- Job: one of the posts that hold a mobile robot's middle deck above its bottom deck. It also carries the rear ends of two equipment trays.
- Datum: the post's rear face, its centre line, and the bottom deck's top.
- Decks: 152 mm apart. Each has an M4 screw hole 11.5 mm ahead of the rear face; the screws come from outside the decks.
- The bottom deck also has two slots, 5.2 x 3 mm and 3 mm deep, 9.5 mm ahead and 11.5 mm to either side.
- Trays: their ears lie on the rear face, with M4 screws from behind at heights of 27.5 and 77 mm.
- Room: 20.5 mm ahead of the rear face, and 13.5 mm outboard of the centre line.
- Load: at worst the whole payload, 590 N, straight down.
- Indoors, dry. 600 a year.

The post needs a flat rear face, a thread at each end and a square stand. A channel folded from 2 mm S235, 25 mm wide and 12 deep, gives all three from one laser-cut blank, with no tooling for 600 a year.

A tab 19 mm long folds over each end and has a hole for a clinch nut, so the deck screws need no loose nut. The tabs only hold. The load goes through the ends of the flanges and corners, which bear on the decks: 590 N on the 30 mm² left beside the bottom tongues is 20 MPa. A 1.2 mm slit on each side frees the tab's fold from the flanges.

Two tongues, 5 mm wide and 2.5 long, drop into the bottom deck's slots and stop the post from turning while it is screwed down. They end within the deck's 3 mm. The top has none, so the middle deck is simply laid on.

Two more clinch-nut holes in the web take the trays' screws.

CAD program (CadQuery, mm):

```python
"""Inner upright."""

import cadquery as cq

SIDES = (-1, 1)
SHEET = 2
CLINCH = {3: (4.2, 6.3, 1.5), 4: (5.4, 7.9, 2), 5: (6.4, 8.7, 2)}  # clinch nuts: shank, body, height
MID_Z = 258
DECK_Z = 103
DECK_T = 3
DECK_TOP = DECK_Z + DECK_T
POST_W, POST_DEPTH, POST_H = 25, 12, MID_Z - DECK_TOP
TAB_L, TAB_HOLE, TAB_RELIEF = 19, 11.5, 1.2  # the relief is the slit beside the tab's fold
TONGUE = (5, 2.5)
TONGUES = [(POST_DEPTH - TONGUE[0] / 2, s * (POST_W - SHEET) / 2) for s in SIDES]
CASE_TOP = 192
TRAY_T = 2
EAR_SCREW = 11
POWER_TRAY_Z = 142.5

EAR_Z = [POWER_TRAY_Z + TRAY_T - EAR_SCREW, CASE_TOP + TRAY_T - EAR_SCREW]


def rounded(x, z, size, edges, radius):
    """A block from x and z up, centred on y, with its back edges rounded."""
    return (
        cq.Workplane("XY", origin=(x, 0, z))
        .box(*size, centered=(False, True, False))
        .edges(edges)
        .fillet(radius)
    )


def channel():
    inside = rounded(SHEET, 0, (POST_DEPTH, POST_W - 2 * SHEET, POST_H), "<X and |Z", SHEET)
    return rounded(0, 0, (POST_DEPTH, POST_W, POST_H), "<X and |Z", 2 * SHEET).cut(inside)


def tabs():
    width = POST_W - 2 * (2 * SHEET + TAB_RELIEF)
    inside = rounded(SHEET, SHEET, (TAB_L, width, POST_H - 2 * SHEET), "<X and |Y", SHEET)
    return rounded(0, 0, (TAB_L, width, POST_H), "<X and |Y", 2 * SHEET).cut(inside)


def upright():
    fold = 2 * SHEET
    post = channel()  # the flanges' ends bear on the decks
    for z in (0, POST_H):
        post = post.cut(
            cq.Workplane("XY", origin=(0, 0, z)).box(2 * fold, POST_W - 2 * fold, 2 * (fold + TAB_RELIEF))
        )
    post = post.union(tabs())
    post = post.cut(cq.Workplane("XY").center(TAB_HOLE, 0).circle(CLINCH[4][0] / 2).extrude(POST_H))
    tongues = cq.Workplane("XY").pushPoints(TONGUES).rect(TONGUE[0], SHEET).extrude(-TONGUE[1])
    return post.union(tongues)


ear_holes = (
    cq.Workplane("YZ")
    .pushPoints([(0, z - DECK_TOP) for z in EAR_Z])
    .circle(CLINCH[4][0] / 2)
    .extrude(SHEET + 1)
)

result = upright().cut(ear_holes)
```
